- Removable nose of a hand-held pipette controller. It encloses a filter and a rubber pipette adapter and presses them into place.
- Datum: underside of the flange it closes against, z = 0; the nose points down. Sizes in mm.
- Mount: male thread, 31.5 diameter, 2.5 pitch, three turns below a flat flange 33 across.
- Filter: 28.5 across, from z = −8.6 to −13.2.
- Adapter: hangs under the filter, 36.2 long when free, 14.8 across at the top and 16.8 at its lower end. It must be squeezed about 0.4, however hard the user tightens.
- The adapter's 10.3 mouth takes pipettes from below and must stay clear.
- Someone may lean on the unit: 70 N upward on the tip.
- Comes off by hand, without tools; autoclaved at 121 °C for 20 minutes.
- Quantity: 20,000 a year.

Polypropylene is chosen for the autoclave: it keeps its shape at 121 °C, where ABS would soften. The cone is injection moulded on a core that unscrews from the thread.

**Squeeze.** The upper edge lands on the flange, and the inner floor then lies 49 mm below it. The adapter has 49 − 13.2 = 35.8 mm of room for its 36.2 mm, so it is squeezed about 0.4 mm, and further tightening adds nothing. The shoulder under the filter stays 0.4 mm clear of it, so the adapter alone carries the push.

**Load.** The seat is a ring from 31.5 to 33 mm, 76 mm². A push of 70 N gives 0.9 MPa there.

**Form.** Filter and thread call for a 37 mm collar; below it a tube with 2 mm walls tapers from 22.6 to 21 mm. The 12 mm mouth clears the adapter's opening and leaves a ledge 2.4 mm wide under its end. Sixteen grooves, 0.55 mm deep, give the fingers hold. They run lengthwise, so they leave the mould straight.

The part in CadQuery (millimetres):

```python
"""Nose cone. z = 0 is its upper edge."""

import math
import cadquery as cq

WALL = 2
CONE_L = 51
COLLAR_L = 15.6
COLLAR_D = 37
TUBE_D, TIP_D, MOUTH_D = 22.6, 21, 12
FLUTES, FLUTE_L, FLUTE_DEPTH = 16, 11, 0.55
THREAD_D, THREAD_PITCH, THREAD_TURNS = 31.5, 2.5, 3
THREAD_L = THREAD_PITCH * THREAD_TURNS
FILTER_D = 28.5


def turned(*points, rounds=()):
    """A solid about z from corners (r, z); rounds are (corner's number, radius)."""
    profile = cq.Sketch().polygon([*points, points[0]])
    for k, radius in rounds:
        corner = cq.selectors.NearestToPointSelector((*points[k], 0))
        profile = profile.vertices(corner).fillet(radius).reset()
    return cq.Workplane("XZ").placeSketch(profile).revolve(360, (0, 0, 0), (0, 1, 0))


r, shoulder = COLLAR_D / 2 - FLUTE_DEPTH, WALL - COLLAR_L
body = turned((THREAD_D / 2, 0), (r, 0), (r - 0.35, -COLLAR_L), (TUBE_D / 2, -COLLAR_L - 0.3), (TIP_D / 2, -CONE_L), (MOUTH_D / 2, -CONE_L),
              (MOUTH_D / 2, WALL - CONE_L), (TIP_D / 2 - WALL, WALL - CONE_L), (TUBE_D / 2 - WALL, shoulder), (FILTER_D / 2 + 0.6, shoulder),
              (FILTER_D / 2 + 0.7, -THREAD_L - 2), (THREAD_D / 2, -THREAD_L - 1), rounds=[(2, 1.2), (3, 4), (4, 2), (5, 0.5), (8, 4)])
band = turned((r - 1, 0), (COLLAR_D / 2, 0), (COLLAR_D / 2 - 0.25, 0.4 - FLUTE_L), (r - 1, -FLUTE_L - 0.3))
pitch = 2 * r * math.sin(math.pi / FLUTES)
outline = (
    cq.Sketch()
    .polygon([(0.7 - pitch / 2, -1.5), (0.45 - pitch / 2, -FLUTE_L - 1), (pitch / 2 - 0.45, -FLUTE_L - 1),
              (pitch / 2 - 0.7, -1.5), (0.7 - pitch / 2, -1.5)])
    .vertices(">Y")
    .fillet(2.3)
    .reset()
)
flute = cq.Workplane("YZ", origin=(r - 3, 0, 0)).placeSketch(outline).extrude(5)

cone = band
for k in range(FLUTES):
    cone = cone.cut(flute.rotate((0, 0, 0), (0, 0, 1), k * 360 / FLUTES))

result = cone.union(body)
```
